Five tinned copper ropes, each of 10 mm² and 4.5 mm across, lie side by side and carry 410 A from a moving contact to a fixed terminal. This part ends them. The terminal has a flat upright face with two M5 screws, side by side at 12 mm pitch, and two of these parts lie one on the other under the same screws, in a depth of 15 mm. The ropes leave upwards, bend tightly and flex by about 2.5 mm at each operation, so no strand may be cut by an edge. Air is still and the joint must stay tight when warm; 24,000 are needed a year.

Pressing a tube flat on the ropes gives a lug and a joint in one, with no solder to soften. I saw oval ETP copper tube, 26 × 7.5 mm with a 1.5 mm wall. Its open bore, 23 × 4.5 mm, takes the five ropes in a row.

Pressed to 5.3 mm, the bore is 23 × 2.3 mm with round ends, about 52 mm² for 50 mm² of strands, so the copper is packed nearly solid. Two such lugs are 10.6 mm deep and fit under the screws.

The sleeve is 20 mm long. Its two 5.5 mm holes sit 7.5 mm from the free end, which leaves 4.75 mm of metal below them. At the other end the mouth widens at 30 degrees to a 0.4 mm lip, so the strands bend over a slope. Tinning protects the contact face.

The model, in CadQuery:

```python
"""Lug sleeve."""

from math import radians, tan
import cadquery as cq

SLEEVE_W, SLEEVE_H, SLEEVE_LIP = 26, 5.3, 0.4
SLEEVE_T = 1.5  # pressed, the bore has 52 mm2 for 50 mm2 of strands
BELL_ANGLE = 30  # the mouth widens to the lip, so that the strands bend over no edge
BELL_L = (SLEEVE_T - SLEEVE_LIP) / tan(radians(BELL_ANGLE))
LUG_SLEEVE_L = 20
LUG_SLEEVE_HOLE = 7.5
FOOT_HOLE_D, FOOT_HOLE_PITCH = 5.5, 12  # ISO 273 clearance for M5
FOOT_HOLES = [(side * FOOT_HOLE_PITCH / 2, LUG_SLEEVE_HOLE) for side in (-1, 1)]
length = LUG_SLEEVE_L
hole_d = FOOT_HOLE_D
holes = FOOT_HOLES
height = SLEEVE_H

body = (
    cq.Workplane("XY")
    .slot2D(SLEEVE_W, height)
    .slot2D(SLEEVE_W - 2 * SLEEVE_T, height - 2 * SLEEVE_T)
    .extrude(length)
)
bell = (
    cq.Workplane("YX", origin=(0, 0, length))
    .slot2D(SLEEVE_W - 2 * SLEEVE_LIP, height - 2 * SLEEVE_LIP, 90)
    .extrude(BELL_L, taper=BELL_ANGLE)
)
foot_holes = (
    cq.Workplane("XZ")
    .pushPoints(holes)
    .circle(hole_d / 2)
    .extrude(height, both=True)
)

result = body.cut(bell).cut(foot_holes)
```
